A magnetic-fluid seal sits above a ball bearing in the same 47 mm bore. Something must stand between the bearing and the seal's first pole.

- From the bearing's upper face to the end of the bore: 25 mm
- That depth also holds two poles of 7 mm, a magnet of 5 mm and 2 mm of a retaining cap's spigot
- Bearing: steel, 25 × 47 × 12 mm. Its outer ring's side face begins at 40.4 mm diameter; the inner ring turns.
- The pole's field must go to the shaft at its own teeth, not into the bearing
- The stack is clamped from above by the cap's four M3 stainless screws; the cap stands clear of the bore's end, so all their force goes through the stack. The bearing pushes up with 200 N at most
- Needed each year: 150

The thickness follows from the bore: 25 − 14 − 5 − 2 = 4 mm.

Material is the real decision. The bearing is steel, and a magnetic ring would lead the pole's field straight into it. 304 is not magnetic, so the ring acts as a 4 mm gap for the field while it passes the clamping force.

The outside is 46.9 mm, so that it drops into the 47 mm bore without sticking. The inside is 41 mm. The ring then rests on the bearing's outer ring alone and stays well clear of the turning inner one.

The screws load the ring far more than the bearing does. Four M3 screws of class 70 yield at 4 × 5.03 mm² × 450 MPa = 9.05 kN. Even that and the bearing's 200 N, 9.25 kN on an end face of 269 mm², is 34 MPa. 304 yields at about 205 MPa, so strength asks for nothing more. The ring is turned and parted from 304 bar, with its two faces parallel so that the pole sits square to the shaft.

CAD program (CadQuery, mm):

```python
"""Shaft distance ring."""

import cadquery as cq

EDGE = 0.5  # chamfer and lead-in

SHAFT_BEARING = (25, 47, 12)
SHAFT_SHOULDER = 41
DISTANCE_T = 4

result = (
    cq.Workplane("XY")
    .circle((SHAFT_BEARING[1] - 0.1) / 2)
    .circle(SHAFT_SHOULDER / 2)
    .extrude(DISTANCE_T)
    .edges("%CIRCLE")
    .chamfer(EDGE)
)
```
